Design the face plate of a round pressure gauge that operators read in a clean room.

The datum is the pointer's axis. The pointer sweeps 270° clockwise, from lower left (225°) to lower right, for −1 to 11 bar. It is 21 mm long, and runs 3.3 mm above the surface that the plate lies on. Its spindle is 2.15 mm thick. The case is 49.8 mm inside, and the window shows a 49 mm circle, which should look filled.

The plate is held by two M2 screws with heads 1.6 mm high, at 4 mm left and right of centre and 11.5 mm below it. On the 15 bar proof test the pointer runs on past the scale and over them.

Give it marks for bar and for psi, which have to last for the gauge's life behind a clear window. Figures are added separately. We build 420 a year.

Marks that last are cut into the metal, not just printed. One laser set-up engraves both scales and cuts out the disc, so the scales stay true to the centre hole. The plate is then painted white and the marks are inked.

It is aluminium 5052, 0.8 mm thick. The marks are 0.3 mm deep and wide, and leave 0.5 mm beneath. With 1.6 mm screw heads on top, the pointer still clears by 0.9 mm.

At 49.5 mm the disc fills the 49 mm view and drops into the case with 0.15 mm to spare all round. The 4 mm centre hole stays well clear of the spindle.

For bar, 12 bar over 270° is 22.5° each. Sixty divisions make 0.2 bar apiece, with a longer mark at every whole bar. These start at 18.5 mm radius, where the pointer's tip crosses them. The psi marks lie just inside, every 4 psi from 0 to 160, with every fifth longer.

CAD program (FreeCAD, mm):

```python
"""Dial."""

import FreeCAD as App
import Part
from FreeCAD import Vector

CLEAR = {2: 2.2}
DIAL = dict(d=49.5, hole=4, engraved=0.3, t=0.8, start=225, sweep=270, ticks=60, major=5, r=18.5, gap=0.6, tick=1.8, long_tick=3, line=0.3)
PRESSURE_REST = 22.5
PSI = 14.5
PRESSURE_PSI = dict(top=160, step=4)
MOVEMENT = dict(pillars=((-4, -11.5), (4, -11.5)))


def scale_ticks(rest, psi):
    """Each tick's angle, inner radius and length: bar on the outer scale, psi on the inner."""
    def length(k):
        return DIAL["tick"] if k % DIAL["major"] else DIAL["long_tick"]

    outer = [(DIAL["start"] - k * DIAL["sweep"] / DIAL["ticks"], DIAL["r"], length(k)) for k in range(DIAL["ticks"] + 1)]
    return outer + [(DIAL["start"] - rest * (1 + k * psi["step"] / PSI), DIAL["r"] - DIAL["gap"] - length(k), length(k)) for k in range(psi["top"] // psi["step"] + 1)]


rest = PRESSURE_REST
psi = PRESSURE_PSI

dial = Part.makeCylinder(DIAL["d"] / 2, DIAL["t"])
cuts = [Part.makeCylinder(DIAL["hole"] / 2, DIAL["t"])]
for x, y in MOVEMENT["pillars"]:
    cuts.append(Part.makeCylinder(CLEAR[2] / 2, DIAL["t"], Vector(x, y, 0)))
for angle, r, length in scale_ticks(rest, psi):
    tick = Part.makeBox(length, DIAL["line"], DIAL["engraved"], Vector(r, -DIAL["line"] / 2, DIAL["t"] - DIAL["engraved"]))
    cuts.append(tick.rotated(Vector(0, 0, 0), Vector(0, 0, 1), angle))

result = dial.cut(cuts)
Part.show(result)
```
